Each of 800 brackets a year holds a magnetic tape sensor in front of a tug's drive unit, where it must not disturb the field of the floor tape. Heights are from the floor and widths from the unit's middle: the sensor, 182 by 40 mm and 0.22 kg, has its underside at 30 mm and through holes for M4 at ±84 mm, 50 mm up, and stands on 15 mm spacers; the unit offers the ends of two 8 mm steel plates, centred at ±70 mm and reaching from 34 to 132 mm, with M4 threads 80 and 102 mm up. The sensor's height must be adjustable by about 3 mm each way, in dry indoor air.

A steel bracket would draw the tape's field away from the sensor, so this one is aluminium. The load is 0.22 kg, and a flat 3 mm plate carries it without a bend: laser cut, then anodised.

The lower part matches the sensor, 182 by 40 mm, and backs it over its whole length. The upper part is 154 mm wide, so that it spans both plate ends, and rises to 114 mm. Four upright slots, 12 by 4.5 mm, let an M4 screw move 4 mm each way, more than the 3 mm asked, and keep 4.7 mm of metal to the side edge.

The sensor's long screws end in M4 clinch nuts, pressed into 5.4 mm holes at ±84 mm. The sensor can then be changed from the front alone, and its set height stays.

CAD program (CadQuery, mm):

```python
"""Sensor bracket."""

import cadquery as cq

SHEET_T = 3
BOX_Y = 66
BOX_T = 8
SENSOR, SENSOR_Z, SENSOR_PITCH, BRACKET_SCREWS_Z = (21.5, 182, 40), 30, 168, (80, 102)
CLEAR = {3: 3.4, 4: 4.5, 5: 5.5, 6: 6.6, 8: 9}  # ISO 273 clearance holes
CLINCH_HOLE = 5.4

outline = cq.Workplane("XY", origin=(0, SENSOR_Z, 0))
bracket = (
    outline.box(SENSOR[1], SENSOR[2], SHEET_T, centered=(True, False, False))
    .union(
        outline.box(
            2 * (BOX_Y + BOX_T) + 6,
            BRACKET_SCREWS_Z[1] + 12 - SENSOR_Z,
            SHEET_T,
            centered=(True, False, False),
        )
    )
    .edges("|Z")
    .fillet(3)
)

bracket = (
    bracket.faces(">Z")
    .workplane(origin=(0, 0, 0))
    .pushPoints([(s * (BOX_Y + BOX_T / 2), z) for s in (-1, 1) for z in BRACKET_SCREWS_Z])
    .slot2D(12, CLEAR[4], 90)  # sets the height over the tape
    .cutThruAll()
)

bracket = (
    bracket.faces(">Z")
    .workplane(origin=(0, 0, 0))
    .pushPoints([(s * SENSOR_PITCH / 2, SENSOR_Z + SENSOR[2] / 2) for s in (-1, 1)])
    .hole(CLINCH_HOLE)
)

result = bracket
```
